Two sensors stand in open wells in the deck of an underwater vehicle: a magnetic compass forward and an acoustic transponder aft. Design one cover that serves both and protects them from ropes and knocks.

From the middle of the well's flat floor:
- the floor is 268 mm across;
- the sensor is 96 mm in diameter and 62 mm high;
- three M8 threads lie on a 70 mm radius, at 60, 180 and 300 degrees.

The cover works down to 200 m in sea water and is hoisted out after every dive. It must not disturb the compass, hold pressure or trap air. Eight are needed a year.

Beside a compass the cover must be non-magnetic, and in sea water it must not corrode. Acetal does both and turns cleanly from bar. How well the transponder is heard through it must be tested.

- **Body:** 210 mm across and 115 mm high, with a 30 mm shoulder that lets ropes slide off. The 100 × 66 mm bore leaves 2 mm round the sensor and 4 mm above it.
- **Flooding:** nine 8 mm side holes let water in, and one on top lets the air out, so the wall sees no pressure difference. At 40 degree steps, the side holes miss all three screws.
- **Screws:** acetal creeps under a clamped head. The 12.5 mm holes therefore take A4 stainless sleeves, level with seats 46 mm up, which carry the clamping force. An M8 head is 13 mm wide and would barely overlap the hole, so a 16 mm A4 washer under each head holds the cover down. Recesses 17 mm wide take the washers and keep the heads below the surface.

A groove 2 mm wide and 1 mm deep runs round the side.

The part in OpenSCAD (millimetres):

```openscad
// Dome.

$fn = 96;
eps = 1;

SLEEVE_12 = 12;
DOME_SCREWS = [for (k = [0:2]) 70 * [cos(60 + 120 * k), sin(60 + 120 * k)]];  // of the aft dome; the fore dome is turned end for end
DOME_D = 210;
DOME_H = 115;
DOME_SIDE = 70;
DOME_SEAT = 46;
DOME_BORE = 100;
DOME_ROOM = 66;
// flood holes round the side, and one on top for the air
DOME_HOLE = 8;
DOME_HOLE_Z = 55;
DOME_HOLES = 9;
DOME_SEAM = 40;
// the groove round the side
SEAM_W = 2;
SEAM_DEPTH = 1;

SHOULDER_R = 30;
SHOULDER_ANGLE = 68;
CROWN_FLAT = 20;  // radius of the flat on top

// Points on an arc, without its end point
function arc(centre, r, start, end, steps) =
    [for (i = [0:steps - 1])
        let (a = start + (end - start) * i / steps)
        centre + r * [cos(a), sin(a)]];

// Flat-bottomed or through hole, sunk below z = 0
module bore(d, depth, above = 3) {
    translate([0, 0, -depth])
        cylinder(d = d, h = depth + above);
}

module dome_section() {
    shoulder_centre = [DOME_D / 2 - SHOULDER_R, DOME_SIDE];
    out = [cos(SHOULDER_ANGLE), sin(SHOULDER_ANGLE)];
    shoulder_end = shoulder_centre + SHOULDER_R * out;

    // the crown runs on tangent from the shoulder to the flat
    crown_end = [CROWN_FLAT, DOME_H];
    chord = crown_end - shoulder_end;
    crown_r = -(chord * chord) / (2 * (chord * out));
    crown_centre = shoulder_end - crown_r * out;
    to_end = crown_end - crown_centre;

    polygon(concat(
        [
            [0, DOME_H],
            [0, DOME_ROOM],
            [DOME_BORE / 2, DOME_ROOM],
            [DOME_BORE / 2, 0],
            [DOME_D / 2, 0],
            [DOME_D / 2, DOME_SEAM],
            [DOME_D / 2 - SEAM_DEPTH, DOME_SEAM],
            [DOME_D / 2 - SEAM_DEPTH, DOME_SEAM + SEAM_W],
            [DOME_D / 2, DOME_SEAM + SEAM_W]
        ],
        arc(shoulder_centre, SHOULDER_R, 0, SHOULDER_ANGLE, 24),
        arc(crown_centre, crown_r, SHOULDER_ANGLE, atan2(to_end[1], to_end[0]), 16),
        [crown_end]
    ));
}

module dome() {
    difference() {
        rotate_extrude($fn = 288)
            dome_section();

        for (spot = DOME_SCREWS)
            translate([spot[0], spot[1], DOME_SEAT]) {
                bore(SLEEVE_12 + 0.5, DOME_SEAT + eps);
                bore(17, 0, DOME_H);
            }

        for (k = [0:DOME_HOLES - 1])
            rotate([0, 0, 360 * k / DOME_HOLES])
                translate([DOME_D / 2, 0, DOME_HOLE_Z])
                    rotate([0, 90, 0])
                        bore(DOME_HOLE, (DOME_D - DOME_BORE) / 2 + 2);

        translate([0, 0, DOME_H])
            bore(DOME_HOLE, DOME_H - DOME_ROOM + eps);
    }
}

dome();
```
